Under the ceiling lamp of a food cabinet hangs a guard that keeps pans off the bulb, and two of these long members, at y = ±15 mm, tie its four cross wires together. From the window's centre on the ceiling's upper face, the cross wires are 3.2 mm thick and run along y at x = ±20 and ±60, centred at z = -24; the ceiling's underside is at z = -0.9, its window is 164 mm long in x, and the bulb hangs down to z = -6. A full pan lifted against the guard pushes up with 45 N, so one member may get 22 N at one cross wire; it is hot and greasy there, and 4,000 are needed a year.

I make it from 3.2 mm 304 stainless wire, the same as the cross wires, so that the crossings weld evenly. A wire bender forms it from coil.

It lies on top of the cross wires, centred at z = -20.8, and still leaves 13 mm under the bulb. If a pan hits one inner wire, the member carries at most this push to the wires 40 mm on either side: 22 × 80 / 4 = 440 N mm, or 440 / 3.2 = 137 MPa, below the yield of about 205 MPa.

The outer cross wires stop 20 mm short of the window's ends. Both ends of the member therefore turn up at x = ±82, on a 4.4 mm centre-line radius, and close the guard there. They end at z = -3, so they stay just clear of the ceiling and the guard can slide.

CAD program (CadQuery, mm):

```python
"""Guard runner, drawn at y = 0 and placed at y = -15 and 15; x and z count from the window's centre on the ceiling's upper face."""

import cadquery as cq

SET_DOWN = 0.04
LAMP_WINDOW = (164, 74)
GUARD_D = 3.2
GUARD_R = 4.4
GUARD_H = 24

x = LAMP_WINDOW[0] / 2
z_low = GUARD_D - SET_DOWN - GUARD_H
z_top = -3

RUNNER_PATH = (
    cq.Workplane("XZ")
    .moveTo(-x, z_top)
    .lineTo(-x, z_low + GUARD_R)
    .tangentArcPoint((GUARD_R, -GUARD_R))
    .lineTo(x - GUARD_R, z_low)
    .tangentArcPoint((GUARD_R, GUARD_R))
    .lineTo(x, z_top)
)

rod = cq.Workplane("XY", origin=(-x, 0, z_top)).circle(GUARD_D / 2).sweep(RUNNER_PATH)

result = rod
```
